Under the top plate of a delta robot, the cables of two drives must pass between three swinging arm hubs to reach the third drive's side. From the robot's axis, with x along an arm and y along its shoulder axis, repeated every 120°, the cables cross x 22.5, y 62 of each sector at 40° to x; each of the two drives sends a 9 mm power cable (bend radius 28 mm or more) and a 5.5 mm encoder cable, and in the third sector the two sets lie side by side. M4 threads in the plate are at 11/66 of each sector, and at 4.5/6 of the sector 120° clockwise of the third, seen from above. Between y 0 and 23, stop lugs sweep a 52 mm radius round shoulder axes at x 68, 45 mm below the plate, and must never touch a cable. One per robot, 80 a year.

Three curved arms with stepped grooves would be slow to mill and far too few to mould. Sintering PA12 makes the shape in one piece, flat and with the grooves up, and nylon doesn't chafe the cables.

Each track is 14 mm wide and follows the cables' bends. To save width beside the lugs, the cables lie above each other: the power cable against the plate in a 9.4 mm groove, the encoder cable below it in a 5.9 mm one. The pair is 14.5 mm high and the groove 14.7 mm deep, so the cables lie loose along the way. The guide is 18 mm thick, so a floor of 3.3 mm shuts the cables in from below, and the grooves' side walls keep them from the lugs beside them.

Over the last 8 mm at each end the grooves are 1.2 mm shallower. There the screws clamp the cables against the plate, so a tug doesn't travel along them.

Where the tracks meet, the wedge between the grooves ends in a small radius. The screw heads are sunk 6 mm.

CAD program (build123d, mm):

```python
"""Cable guide. It hangs under the plate, whose underside is z = 0, and shuts the cables in where they pass the three stop lugs."""

import math
from build123d import *

DRIVE_ANGLES = (0, 120, 240)
SHOULDER_R = 68
LOBE_W = 91
CAP = {3: (5.5, 2.5, 0.5, 3.4, 6.5), 4: (7, 3, 0.7, 4.5, 8), 5: (8.5, 4, 0.8, 5.5, 10), 6: (10, 5, 1, 6.6, 11), 8: (13, 6, 1.25, 9, 15)}
CLEAR = {d: row[3] for d, row in CAP.items()}
CBORE = {d: row[4] for d, row in CAP.items()}
LOBES = [Rot(0, 0, a) * Pos(SHOULDER_R, 0) for a in DRIVE_ANGLES]
POWER_D = 9
POWER_BEND = 28
SLANT, SLANT_Y = 40, 100  # its angle to x, and where it crosses the motor's axis
TRACK_X = 1.5  # the guide's track beside a hub, from the robot's axis
GUIDE_T, GUIDE_W, GUIDE_BOSS_D, GUIDE_FORK_D, GUIDE_SINK = 18, 14, 13, 20, 6
GROOVES = [(9.4, 8.5), (5.9, 14.7)]  # width and depth: the power cable lies on the plate, and the encoder cable under it
GRIP_L, GRIP_BITE = 8, 1.2  # at each end the grooves are shallower, and the screws clamp the cables against the plate
GUIDE_SCREW, FORK_SCREW = (-57, 66), (4.5, 6)  # at each end, in that drive's frame, and in the fork
FORK_TIP, FORK_TIP_R = (-15, -2), 0.6


def polar(r, angle):
    return r * math.cos(math.radians(angle)), r * math.sin(math.radians(angle))


def turned(point, angle):
    return tuple(Vector(point).rotate(Axis.Z, angle))[:len(point)]


def on_plate(points):
    """Points of one lobe, with x from the shoulder axis, on all three lobes."""
    return [turned((SHOULDER_R + x, y), a) for a in DRIVE_ANGLES for x, y in points]


def on_slant(x, aside=0):
    """The point of the cables' slant at that x, moved aside toward the hub."""
    dx, dy = polar(aside, SLANT - 90)
    return x + dx, SLANT_Y + x * math.tan(math.radians(SLANT)) + dy


def spot(place, *point):
    return (place * Pos(*point)).position


def corners_near(sketch, points):
    return [sketch.vertices().sort_by_distance((*p, 0))[0] for p in points]


GUIDE_HOLES = [*on_plate([GUIDE_SCREW]), FORK_SCREW]
FAR_DRIVES = (0, 2)  # those whose cables run through the guide


def track(k, short=0, z=0):
    """The line through the guide of the cables from the drive at 0° (k = 0) or 240° (k = 2), in the plate's frame. Beside the hub at 120°, the brief's third sector, the two lie side by side, those of k = 0 on the inside of the bend."""
    aside = POWER_D * (k == 0)
    end, bend = -LOBE_W / 2 - polar(short, SLANT)[0], TRACK_X - SHOULDER_R
    trunk_bend = on_slant(bend + aside - polar(aside, SLANT - 90)[0], aside)
    cos, sin = polar(1, DRIVE_ANGLES[k] - DRIVE_ANGLES[1])
    fork = (bend + aside, (TRACK_X - (TRACK_X + aside) * cos) / sin)
    corners = [spot(LOBES[k], *on_slant(x), z) for x in (end, bend)] + [spot(LOBES[1], *point, z) for point in (fork, trunk_bend, on_slant(end, aside))]
    with BuildLine() as line:
        FilletPolyline(*corners, radius=(POWER_BEND, POWER_BEND, POWER_BEND + POWER_D - aside))
    return line.wire()


with BuildPart() as guide:
    with BuildSketch():
        for k in FAR_DRIVES:
            trace(track(k), GUIDE_W)
        with Locations(GUIDE_HOLES):
            Circle(GUIDE_BOSS_D / 2)
        with Locations(FORK_SCREW):
            Circle(GUIDE_FORK_D / 2)
    extrude(amount=-GUIDE_T)
    for width, depth in GROOVES:
        for short, bite in ((0, GRIP_BITE), (GRIP_L, 0)):
            with BuildSketch() as grooves:
                for k in FAR_DRIVES:
                    trace(track(k, short), width)
                if width > POWER_D:  # the two grooves run together, and the wedge between them ends round
                    fillet(corners_near(grooves, [FORK_TIP]), FORK_TIP_R)
            extrude(amount=bite - depth, mode=Mode.SUBTRACT)
    with Locations([Location((*p, -GUIDE_T), (180, 0, 0)) for p in GUIDE_HOLES]):
        CounterBoreHole(CLEAR[4] / 2, CBORE[4] / 2, GUIDE_SINK)

result = guide.part
```
